- Turning half of a direct-drive camera joint: it carries the motor's magnets and the next arm.
- Datum: joint axis, z = 0 at the seam, fixed housing toward −z; mm.
- Magnet ring: 35 outside, 31.6 inside, from z = −8.5 to 0. It runs round a 31 stator.
- Shaft: 10.03 where it is pressed in, with a head 13 across and 1 thick on the arm's side.
- Shim on the bearing's inner ring: 12 across. The bell bears on its face at z = 1.8.
- Housing: bore 37.9, floor at z = −11. Stop pins, 2 across, stand at radius 17.8 up to z = −8.7 and must limit the turn. With the joint at zero they lie 180° from the tab in the pan joint, 60° to each side of it in roll and 120° in tilt.
- Arm: bar 20 wide and 8 thick, lying across the axis from z = 9. M2.5 screws at (±8.5, ±6). It is slid along to balance the camera, then must not rattle.
- Lock block: lies on the cheek at +y and guards the screw that locks the arm. Its own two M2.5 screws enter that cheek at x = ±7, z = 13.
- Load: 0.84 kg at most, 0.12 N·m.
- Rain and dust outside.
- 180 a year.

Only 0.3 mm separates magnets and stator, so the magnet seat must run true to the shaft. Both are turned in one chucking, from 6061 bar.

The skirt is 37.4 mm outside and 35.05 inside. It holds the ring and runs 0.25 mm clear of the housing, which makes a gap seal without drag. Below the magnets the skirt is milled away except for one tab. This reaches to 0.4 mm above the housing's floor and overlaps the pins by 1.9 mm, so this side of the stop needs no extra piece.

A web 7.2 mm thick grips the shaft and gives the arm's screws their thread. Across the front runs a channel 20.1 mm wide and 8 deep. The arm slides in it with 0.1 mm of play; a screw through one cheek then pushes it against the far flank. A shallow recess sinks the shaft's head below the arm.

The model, in build123d:

```python
"""Joint bell. Holds the magnet ring; its skirt is the gap seal and ends in the stop tab, and the next arm slides in its channel."""

from build123d import *

CORNERS = [(-1, -1), (1, -1), (1, 1), (-1, 1)]  # signs of x and y at the arm's four screws
JOINT_D = 40
BULKHEAD = (-14, -11)
STACK = (-8.5, -0.5)
BEARING_BORE = 10
TAB_END, TAB_CUT, TAB_CIRCLE, TAB_ANGLE = BULKHEAD[1] + 0.4, 6, 17, 19  # the bell's tab meets the stop pins 13 degrees off its middle: pan stops at 167, roll at 47, tilt at 107
BELL_GAP, BELL_WEB, BELL_L = 0.4, (1.8, 9), 17
SKIRT_D = 37.4
MAGNET_SEAT = 35.05
SHAFT_SEAT_D, SHAFT_SEAT_Z = 13.5, BELL_WEB[1] - 1.2
BAR_W, BAR_T, BAR_PLAY = 20, 8, 0.1
BAR_SCREWS = [(8.5 * x, 6 * y) for x, y in CORNERS]
BLOCK_SCREWS = (-7, 7)
LOCK_Z = BELL_WEB[1] + BAR_T / 2
UP = (Align.CENTER, Align.CENTER, Align.MIN)
CUT = Mode.SUBTRACT


def post(d, z0, z1, spots=((0, 0),), mode=Mode.ADD):
    with Locations(*[(x, y, min(z0, z1)) for x, y in spots]):
        Cylinder(d / 2, abs(z1 - z0), align=UP, mode=mode)


def bore(d, z0, z1, spots=((0, 0),)):
    post(d, z0, z1, spots, CUT)


def peg(d, starts, way, length, mode=Mode.ADD):
    with Locations(*[Plane(origin=s, z_dir=way).location for s in starts]):
        Cylinder(d / 2, length, align=UP, mode=mode)


def block(xs, ys, zs, mode=Mode.ADD):
    with Locations((min(xs), min(ys), min(zs))):
        Box(*(abs(b - a) for a, b in (xs, ys, zs)), align=Align.MIN, mode=mode)


def outline(points, plane=Plane.XY):
    """A face through points (x, y), or (x, y, radius) where the corner is rounded."""
    with BuildSketch(plane) as sketch:
        corners = [p[:2] for p in points]
        turn = sum(a[0] * b[1] - a[1] * b[0] for a, b in zip(corners, corners[1:] + corners[:1]))
        Polygon(*(corners if turn > 0 else corners[::-1]), align=None)
        for x, y, *r in points:
            if r and r[0]:
                fillet(sketch.vertices().sort_by_distance((x, y, 0))[0], r[0])
    return sketch.sketch


def turned(profile, mode=Mode.ADD):
    """Revolves (radius, z) points about Z."""
    revolve(outline(profile, Plane.XZ), Axis.Z, mode=mode)


def level(z):
    return Plane.XY.offset(z)


def bell_profile():
    r, skirt, seat = JOINT_D / 2, SKIRT_D / 2, MAGNET_SEAT / 2
    outside = [(skirt, TAB_END), (skirt, BELL_GAP), (r, BELL_GAP), (r, BELL_L - 0.6), (r - 0.6, BELL_L)]
    inside = [(BEARING_BORE / 2, BELL_L), (BEARING_BORE / 2, BELL_WEB[0]), (seat - 1, BELL_WEB[0]), (seat - 1, 0), (seat, 0), (seat, STACK[0] + 0.3), (seat + 0.15, STACK[0]), (seat + 0.15, TAB_END)]
    return outside, inside


with BuildPart() as bell:
    turned(sum(bell_profile(), []))
    with BuildSketch(level(TAB_END)) as beside_tab:
        with BuildLine() as path:
            CenterArc((0, 0), TAB_CIRCLE, TAB_ANGLE, 360 - 2 * TAB_ANGLE)
        SlotArc(path.line.edge(), TAB_CUT)
    extrude(beside_tab.sketch, STACK[0] - TAB_END, dir=(0, 0, 1), mode=CUT)
    half = (BAR_W + BAR_PLAY) / 2
    block((-JOINT_D, JOINT_D), (-half, half), (BELL_WEB[1], BELL_L), CUT)
    bore(SHAFT_SEAT_D, SHAFT_SEAT_Z, BELL_L)
    bore(2.5, BELL_WEB[0], BELL_L, BAR_SCREWS)
    peg(3, [(0, 0, LOCK_Z)], (0, 1, 0), JOINT_D, CUT)
    peg(2.5, [(x, 0, LOCK_Z) for x in BLOCK_SCREWS], (0, 1, 0), JOINT_D, CUT)

result = bell.part
```
